This block holds the thrust bearings of a 25 kN electric cylinder, 300 a year. Datum: centre of its underside, Z toward the rod.
- Two angular contact bearings, 30 x 72 x 19 each, stand 8 mm out below. Their retainer needs six M8 threads on 88.
- A drive plate lies on the underside: M8 at (±57, ±28), 8 mm dowel at (28, -57).
- The barrel sits at Z = 69: 124 mm square, bore 100, M12 threads at (±52, ±52).
- A 40 mm screw passes through. Its 93 mm nut flange comes down to Z = 46 on a rubber ring, 48 x 62 x 8. A nipple on the flange reaches Y = 49.5.
- The piston's step, 93 to 99 mm across, must then land on metal at Z = 72.
- An M8 jack screw on the -Y face, Z = 10, pushes with 1,400 N.
- A junction box needs two M4 threads on the +Y face, Z = 16, 64 apart.

Thrust is 25.5 kN both ways, 38 kN at the limit.

The block passes 38 kN from the bearings to the barrel and keeps the two in line. Milled 6061, anodised, does that at 300 a year without a mould.

The bearing seat is 72 mm across and 30 deep, which leaves the 8 mm standing out. In a pull the outer ring presses on a shoulder with 8 mm of metal behind it: 38,000 / (π x 72 x 8) = 21 MPa in shear.

From above, a 94 mm well goes down to Z = 38 for the nut's flange, with a side pocket for its nipple. A 48 mm lip centres the rubber ring, and a 44 mm throat passes the screw.

A 99.9 mm spigot, 3 mm high, centres the barrel. Its rim is also the metal stop, with about 700 mm² of contact, or 55 MPa.

The M12 holes are counterbored 13 mm deep, so the underside stays flat for the plate. Each X face also has two M12 threads.

The part in FreeCAD (millimetres):

```python
"""Bearing block."""

import math
import FreeCAD as App
import Part
from FreeCAD import Vector

LEAD_IN = 0.5
PLAY = 0.05
PITCH = {3: 0.5, 4: 0.7, 5: 0.8, 6: 1, 8: 1.25, 10: 1.5, 12: 1.75}
CORE = {3: 2.5, 4: 3.3, 5: 4.2, 6: 5, 8: 6.8, 10: 8.5, 12: 10.2}
CLEAR = {3: 3.4, 4: 4.5, 5: 5.5, 6: 6.6, 8: 9, 10: 11, 12: 13.5}
RUN_OUT = 3  # pitches of core hole under a blind thread
JACK_Z = 10
JACK_THREAD = 20
PLATE_SCREWS = [(x, y) for x in (-57, 57) for y in (-28, 28)]
DOWEL_AT = (28, -57)
DOWEL_D = 8
DOWEL_IN = 12
DOWEL_STEPS = (DOWEL_D, DOWEL_IN + 1), (DOWEL_D - 0.2, DOWEL_IN + 3)
BLOCK_W, BLOCK_H, BLOCK_R = 130, 69, 8
TIE_HOLES = [(x, y) for x in (-52, 52) for y in (-52, 52)]
TIE_SINK_D = 19
TIE_SINK = 13
SIDE_HOLE_Y, SIDE_HOLE_Z, SIDE_THREAD = 32, 51, 14
THRUST_BEARING = (30, 72, 19)
BEARING_OUT, BEARING_RELIEF_D, BEARING_RELIEF = 8, 63, 1.5  # the pair stands out of the block and centres the retainer
SEAT_DEPTH = 2 * THRUST_BEARING[2] - BEARING_OUT
WELL_D, WELL_Z, LIP_D, LIP_H, THROAT_D, BLOCK_SPIGOT = 94, 38, 48, 4, 44, 3
NIPPLE_WAY_D, NIPPLE_WAY_Y = 16, 46  # room in the well for the ball nut's nipple
RETAINER_PCD = 88
M8_THREAD = 21
BORE_D = 100
SPIGOT_D = BORE_D - 2 * PLAY
RIM_THREAD = 10
JUNCTION_Z = 16
JUNCTION_SCREWS = 64


def polar(r, angle):
    return r * math.cos(math.radians(angle)), r * math.sin(math.radians(angle))


def circle_of(pcd, count, start=0):
    return [polar(pcd / 2, start + 360 * k / count) for k in range(count)]


RETAINER_HOLES = circle_of(RETAINER_PCD, 6)


def from_below(places):
    return [(Vector(x, y, 0), Vector(0, 0, 1)) for x, y in places]


def facing(angle, r, z, aside=0):
    """A place at radius r on the side that looks outward at that angle, and the way into the part."""
    turn = App.Rotation(Vector(0, 0, 1), angle)
    return turn.multVec(Vector(r, aside, z)), turn.multVec(Vector(-1, 0, 0))


def rims(shape, *circles):
    """The round edges of a part with these (diameter, z)."""
    return [e for e in shape.Edges if isinstance(e.Curve, Part.Circle)
            and any(abs(2 * e.Curve.Radius - d) < 1e-3 and abs(e.Curve.Center.z - z) < 1e-3 for d, z in circles)]


def cut_steps(shape, places, *steps):
    """Cut a hole inward from each place, in steps of (diameter, depth)."""
    for point, inward in places:
        first, *rest = [Part.makeCylinder(d / 2, depth, point, inward) for d, depth in steps]
        shape = shape.cut(first.multiFuse(rest) if rest else first)
    return shape.removeSplitter()


def tapped(d, depth):
    return (d, depth), (CORE[d], depth + RUN_OUT * PITCH[d])


seat_d, top = THRUST_BEARING[1], BLOCK_H + BLOCK_SPIGOT
down = Vector(0, 0, -1)

block = Part.makeBox(BLOCK_W, BLOCK_W, BLOCK_H, Vector(-BLOCK_W / 2, -BLOCK_W / 2, 0))
block = block.makeFillet(BLOCK_R, [e for e in block.Edges if abs(e.CenterOfMass.z - BLOCK_H / 2) < 1e-3])
block = block.makeChamfer(LEAD_IN, [e for e in block.Edges if abs(e.CenterOfMass.z - BLOCK_H / 2) > 1])
block = block.fuse(Part.makeCylinder(SPIGOT_D / 2, top)).removeSplitter()
block = cut_steps(block, [(Vector(0, 0, top), down)], (WELL_D, top - WELL_Z))
block = block.fuse(Part.makeCylinder(LIP_D / 2, WELL_Z + LIP_H)).removeSplitter()
block = cut_steps(block, from_below([(0, 0)]),
                  (seat_d, SEAT_DEPTH), (BEARING_RELIEF_D, SEAT_DEPTH + BEARING_RELIEF), (THROAT_D, top))
block = block.makeChamfer(LEAD_IN, rims(block, (seat_d, 0), (SPIGOT_D, top)))
block = cut_steps(block, [(Vector(0, NIPPLE_WAY_Y, top), down)], (NIPPLE_WAY_D, top - WELL_Z))
block = cut_steps(block, from_below(TIE_HOLES), (TIE_SINK_D, TIE_SINK), (CLEAR[12], BLOCK_H))
block = cut_steps(block, from_below(RETAINER_HOLES + PLATE_SCREWS), *tapped(8, M8_THREAD))
block = cut_steps(block, from_below([DOWEL_AT]), *DOWEL_STEPS)
block = cut_steps(block, [facing(a, BLOCK_W / 2, SIDE_HOLE_Z, y) for a in (0, 180) for y in (-SIDE_HOLE_Y, SIDE_HOLE_Y)],
                  *tapped(12, SIDE_THREAD))
block = cut_steps(block, [facing(90, BLOCK_W / 2, JUNCTION_Z, s * JUNCTION_SCREWS / 2) for s in (-1, 1)],
                  *tapped(4, RIM_THREAD))
block = cut_steps(block, [facing(270, BLOCK_W / 2, JACK_Z)], *tapped(8, JACK_THREAD))

result = block
Part.show(result)
```
